A lead screw hangs in two flanged ball bearings, 6 x 19 x 6, pressed into a plate from either side. A small part goes between them.
- The plate is 12 thick with an 18.99 bore. The flanges, 1.5 thick, rest on its faces, so nominally 3.0 remains between the bearings.
- The inner rings are about 10 across at their faces, and turn with the screw's 6 mm end. The outer rings stand still.
- A lock nut tightened to 1 N m clamps both inner rings. That force must not pass through the balls, yet the bearings' play must be gone.
- Bearings differ by hundredths of a millimetre from pair to pair.
- The part is put in before the screw, and must then stay in line by itself.
- The screw's working thrust is 100 N, up or down. 25 a year.

The clamping force is 1 / (0.2 x 0.006) = 830 N, far more than the working thrust, so it needs a solid path from ring to ring. This takes the 1 N m as what is left over the lock nut's own drag on the thread: that drag is read on the torque wrench as the nut runs down, and added to the setting. A sleeve 9 mm across with a 6.1 mm bore touches only the inner rings. Its 34 mm² carry 830 N at 24 MPa.

Its length decides the play. The 3 mm drawn is the nominal finished length. Two bearings each 0.12 narrow and a plate 0.1 thick would leave up to 3.34, so it is turned to 3.4 mm, and both faces are ground equally to the gap that its own pair leaves once the play is taken up. The nut then closes on the sleeve and not on the balls. 303 stainless steel turns and grinds cleanly at this size.

A plain sleeve would drop out of line before the screw arrives. A web round its middle, 18.5 mm across, centres it in the plate's bore with a quarter of a millimetre all round. At 1.6 mm thick it stays 0.7 mm clear of either standing outer ring.

The model, in CadQuery:

```python
"""Thrust spacer."""

import cadquery as cq

HEAD_T = 12
THRUST_FACE_D = 9
SMALL_BEARING = (6, 19, 6)  # 626: bore, outside, width
SMALL_FLANGE_T = 1.5
THRUST_SPACER_H = HEAD_T - 2 * (SMALL_BEARING[2] - SMALL_FLANGE_T)
THRUST_SPACER_BORE, THRUST_WEB_D, THRUST_WEB_T = SMALL_BEARING[0] + 0.1, SMALL_BEARING[1] - 0.5, 1.6  # the web keeps it in line until the screw is in

spacer_ring = (
    cq.Workplane("XY")
    .cylinder(THRUST_SPACER_H, THRUST_FACE_D / 2)
    .cylinder(THRUST_WEB_T, THRUST_WEB_D / 2)
    .faces(">Z")
    .workplane(origin=(0, 0, 0))
    .hole(THRUST_SPACER_BORE)
)

result = spacer_ring
```
